This piece closes the end of a 20 t wagon's welded frame and ties its two girders together. Across is measured from the wagon's middle, height from the rail head.

Girder walls meet its rear face at 882 to 890 each side, and housing sides at 1,017 to 1,025. Under them the housings' foot plates are welded to it, from 882 to 1,022 each side and 122.5 to 141.6 high. A deck lies on its top edge at 630.3. Two buffer holders, 120.65 across outside and 101 in the bore, are welded behind it at 900 each side, 465 high; their necks pass through. Three round bosses of 57.15 must slide through it before they are welded, at 0 and 620 each side, 582 high. Lifting can pull 11 kN upward on an outer boss, and a hard stop can push or pull each boss with 12 kN along the track. A sign is held by four M4 screws, 206 x 101 apart, centred 283 left of the middle and 424 high.

The springs let the frame sink 33, and 50 must remain over the rail. It is hosed down. We need 50 a year.

Most neighbours meet this piece on a flat face, so it is one plate: S355, 9.53 mm thick, laser-cut, with the four M4 holes drilled and tapped afterwards. At 2,070 x 518 mm it needs no joint.

It reaches 1,035 mm each side, which leaves 10 mm outside the housing sides as a land for their fillet welds. The lower edge is at 112 mm, so 79 mm remains when the springs are fully down. A sloped cut-out in the middle, 1,140 mm wide at the foot, rises to 182.

The buffer holes are 103 mm, 2 mm over the holders' bore, so the necks pass freely while the holders' rims still seat behind the plate. The boss holes are 57.35 mm: the 0.2 mm lets a boss slide to its place and leaves a tight gap to weld. Above each is 19.6 mm of plate. Even without the weld, 11 kN gives 11,000 / (2 x 19.6 x 9.53) = 29 MPa of shear there. A stop's 12 kN acts 48 mm below the deck's weld; that bending is to be tested.

The model, in build123d:

```python
"""End plate, drawn lying flat: x runs across from the wagon's middle, y is the height over the rail head, and the outer face looks to +z."""

from build123d import *

HEIGHT = 970
T_5 = 4.76
T_6 = 6.35
T_8 = 7.94
T_10 = 9.53
T_13 = 12.7
T_16 = 15.88
STEP_H = 63.5
TOP_H = 76.2
LEVEL_A = HEIGHT - TOP_H  # the wagon carries a stepped tray; from its top, these steps lead down to its underside
LEVEL_B = LEVEL_A - T_16 - STEP_H
LEVEL_C = LEVEL_B - T_13 - STEP_H
LEVEL_D = LEVEL_C - T_13 - STEP_H
TRAY_FOOT = LEVEL_D - T_13
TRAY_BOLT_PITCH = 620
TRAY_BOLT_Z = 582
FRAME_FOOT = 112
WALL_TOP = TRAY_FOOT - T_8 - T_6 - T_5  # this plate's top edge; deck, pads and shims lie between it and the tray
END_X = 1035
CUT_LOW, CUT_HIGH, CUT_Z = 570, 510, 182
CUT_R = 5
BOSS_D = 57.15
BOSS_PLAY = 0.2
NAME_PLATE, NAME_SCREW, NAME_EDGE = (220, 115), 4, 7
NAME_END = (-283, 424)
BUFFER_X = 900
BUFFER_Z = 465
NECK_THREAD = 100
EDGE = 1
TRAY_BOLTS = [-TRAY_BOLT_PITCH, 0, TRAY_BOLT_PITCH]


def name_holes(at=(0, 0)):
    return [(at[0] + i * (NAME_PLATE[0] / 2 - NAME_EDGE), at[1] + j * (NAME_PLATE[1] / 2 - NAME_EDGE)) for i in (-1, 1) for j in (-1, 1)]


POT_MOUTH = NECK_THREAD + 1

with BuildPart() as plate:
    with BuildSketch():
        Polygon((-END_X, FRAME_FOOT), (-CUT_LOW, FRAME_FOOT), (-CUT_HIGH, CUT_Z), (CUT_HIGH, CUT_Z), (CUT_LOW, FRAME_FOOT),
                (END_X, FRAME_FOOT), (END_X, WALL_TOP), (-END_X, WALL_TOP), align=None)
        fillet(vertices(), CUT_R)
        with Locations((-BUFFER_X, BUFFER_Z), (BUFFER_X, BUFFER_Z)):
            Circle(POT_MOUTH / 2 + EDGE, mode=Mode.SUBTRACT)
        with Locations([(x, TRAY_BOLT_Z) for x in TRAY_BOLTS]):
            Circle((BOSS_D + BOSS_PLAY) / 2, mode=Mode.SUBTRACT)
    extrude(amount=T_10 / 2, both=True)
    with Locations(name_holes(NAME_END)):
        Hole(NAME_SCREW / 2)

result = plate.part
```
